This part is the floor of a spraying robot's pump bay. Battery terminals lie right below it, so leaks must not get through to them. x counts from the robot's centre line, y rearward from mid-wheelbase, z from the frame's top.

- It lies on side rails centred at x = ±255 and a crossmember at y = 400, all 30 mm wide.
- M5 screws hold it down at (±200, 400) and (±250, 290). The welded frame strays by a millimetre or so.
- Posts 30 mm square rise at (±255, 235).
- The terminals lie in a steel tub between the rails. Its walls, 1.5 mm thick with outer faces at x = ±142, reach up to the frame's top.
- The tank's drip tray ends at y = 218 with a rim 20 mm high.
- The frame's end plate has its outer face at y = 418, and ears from x = ±261 outward that rise above the floor.
- The rear cover's outer face is at y = 425.
- The pump, 0.75 kg, stands on four M4 screws at x = -168 and -92, y = 318 and 368, tightened from above.
- 100 a year.

It is a flat floor with two edges to manage, so I cut and fold it from 3 mm 5052 aluminium, which doesn't rust under spills.

The front edge turns up 15 mm beside the tray's rim, so a leak in the pump bay doesn't run forward into the gap. The rear edge turns down 19 mm over the end plate, flush with the cover at y = 425, so water drips off outside. Both folds also stiffen the sheet, whose widest span is 281 mm, between the tub's walls.

The width is 520 mm, 1 mm short of the ears on each side. Notches clear the posts by 4 mm. A leak can run down through these gaps, but it falls 94 mm outside the tub. The M5 screws get 6.6 mm holes to take up the frame's error.

The pump's screws need threads that nobody has to hold from below. Four 5.4 mm holes take M4 clinch nuts, and the screws fill them, so no hole stays open above the terminals.

The model, in CadQuery:

```python
"""Rear deck. Here z counts from the ground, and the frame's top is at 342."""

import cadquery as cq

CLEAR = {3: 3.4, 4: 4.5, 5: 5.5, 6: 6.6, 8: 9, 10: 11}  # clearance holes; a hole at a screw's own size is tapped
CLINCH = {4: 5.4, 5: 6.4, 6: 8.7}  # holes for self-clinching nuts
THICK_SHEET = 3
TUBE = 30
RAIL_X = 255
FRAME_END = 415
FRAME_TOP = 342
END_TUBE_Y = FRAME_END - TUBE / 2
UPRIGHT_Y = 235
TOWER_GAP = UPRIGHT_Y - TUBE / 2
CROSS_SCREW_X, DECK_SCREW = 200, (250, 290)
BODY_END, DECK_X, DECK_TOP, FASCIA_Z = 425, 260, FRAME_TOP + THICK_SHEET, 326
WET_Y, PUMP_X, PUMP_FEET = 273, -130, [(x, y) for x in (38, -38) for y in (45, 95)]
SIDES = (1, -1)


def pair(point):
    return [(s * point[0], *point[1:]) for s in SIDES]


def deck():
    """A deck plate, folded down at the robot's end and up beside the drip tray, and notched for the uprights."""
    t = THICK_SHEET
    kerb = TOWER_GAP - 1 + t
    kerb_top = DECK_TOP + 15
    # Every inside radius is one thickness.
    sheet = (
        cq.Workplane("YZ")
        .moveTo(BODY_END, FASCIA_Z)
        .lineTo(BODY_END, DECK_TOP - 2 * t)
        .tangentArcPoint((-2 * t, 2 * t))
        .lineTo(kerb + t, DECK_TOP)
        .tangentArcPoint((-t, t))
        .lineTo(kerb, kerb_top)
        .lineTo(kerb - t, kerb_top)
        .lineTo(kerb - t, DECK_TOP + t)
        .tangentArcPoint((2 * t, -2 * t))
        .lineTo(BODY_END - 2 * t, FRAME_TOP)
        .tangentArcPoint((t, -t))
        .lineTo(BODY_END - t, FASCIA_Z)
        .close()
        .extrude(DECK_X, both=True)
    )
    notches = (
        cq.Workplane("XY", origin=(0, 0, FASCIA_Z))
        .pushPoints(pair((RAIL_X + TUBE / 2 - 4, TOWER_GAP + 4)))
        .rect(2 * TUBE, 2 * TUBE)
        .extrude(2 * TUBE)
        .edges("|Z")
        .fillet(2)
    )
    return (
        sheet.cut(notches)
        .copyWorkplane(cq.Workplane("XY", origin=(0, 0, DECK_TOP)))
        .pushPoints(pair((CROSS_SCREW_X, END_TUBE_Y)) + pair(DECK_SCREW))
        .hole(CLEAR[6])
    )


PUMP_SCREWS = [(PUMP_X + x, WET_Y + y) for x, y in PUMP_FEET]

result = (
    deck()
    .copyWorkplane(cq.Workplane("XY", origin=(0, 0, DECK_TOP)))
    .pushPoints(PUMP_SCREWS)
    .hole(CLINCH[4])
)
```
